- Guides a servo's lead through the end wall and keeps tugs away from the solder joints.
- Datum: centre of the lead at the wall's outer face, x outward, z up.
- Lead: flat ribbon of three wires, 3.6 × 1.2 mm.
- Opening: 2.2 mm high, 4.8 mm wide at the top and 4.57 at the bottom. The wall is 1.25 mm thick and splits at the top edge, z 1.1.
- Inside, two posts leave 6.35 mm between them.
- Outside, the servo's mount has a relief 7 mm wide, reaching to x 5.
- Occasional pulling and bending; fair-weather use.
- Make 200,000 a year.

The wall splits at the opening, so the grommet can be laid in and clamped when the case closes. Its neck is 5 × 2.5 mm, larger than the opening. Closing takes 0.3 mm off the height, nearly a quarter of the rubber above and below the ribbon, and that squeeze grips the lead.

A flange on each side of the wall, 6.2 × 3.7 mm, stops it pulling through either way. The inner one just fits between the posts.

Outside, a nose tapers to 4.4 × 2.3 mm and ends at x 3.2, within the relief. Being thinner toward the tip, it lets the lead bend gradually. The slot matches the ribbon, 3.6 × 1.2 mm.

NBR is moulded with the tool parted on the plane of the ribbon and a side core for the slot.

CAD program (build123d, mm):

```python
"""Grommet. Origin: where the lead passes the case's end face."""

from build123d import *

LENGTH = 28
ROOM_X = 12.75
NECK_W = 5
NECK_H = 2.5
FLANGE_W, FLANGE_H, FLANGE_T = 6.2, 3.7, 1.15
INNER_FLANGE_T = 0.8
NOSE_ROOT, NOSE_TIP, NOSE_END = (5.1, 3), (4.4, 2.3), 3.2
SEAM_W, SEAM_H = 0.3, 0.1  # ridge along each side of the grommet
LEAD_D = 1.2

wall = LENGTH / 2 - ROOM_X
with BuildPart() as grommet:
    with BuildSketch(Plane.YZ):
        RectangleRounded(FLANGE_W, FLANGE_H, 0.6)
    extrude(amount=FLANGE_T)
    fillet(grommet.edges().group_by(Axis.X)[-1], 0.35)
    for x, size in ((FLANGE_T, NOSE_ROOT), (NOSE_END, NOSE_TIP)):
        with BuildSketch(Plane.YZ.offset(x)):
            RectangleRounded(*size, 0.4)
    loft(ruled=True)
    fillet(grommet.edges().group_by(Axis.X)[-1], 0.15)

    # the ridge along its sides
    with BuildSketch():
        side = [(0, FLANGE_W / 2 + SEAM_H), (FLANGE_T - SEAM_W, FLANGE_W / 2 + SEAM_H), (FLANGE_T + SEAM_H, FLANGE_W / 2 - SEAM_W),
                (FLANGE_T + SEAM_H, NOSE_ROOT[0] / 2 + SEAM_H), (NOSE_END - SEAM_H, NOSE_TIP[0] / 2 + SEAM_H)]
        Polygon(*[(x, -y) for x, y in side], *side[::-1], align=None)
    extrude(amount=SEAM_W / 2, both=True)

    # neck in the cover's notch, and inner flange
    with BuildSketch(Plane.YZ):
        Rectangle(NECK_W, NECK_H)
    extrude(amount=-wall)
    with BuildSketch(Plane.YZ.offset(-wall)):
        RectangleRounded(FLANGE_W, FLANGE_H, 0.6)
    extrude(amount=-INNER_FLANGE_T)
    with BuildSketch(Plane.YZ):
        SlotOverall(3 * LEAD_D, LEAD_D)
    extrude(amount=NOSE_END, both=True, mode=Mode.SUBTRACT)

result = grommet.part
```
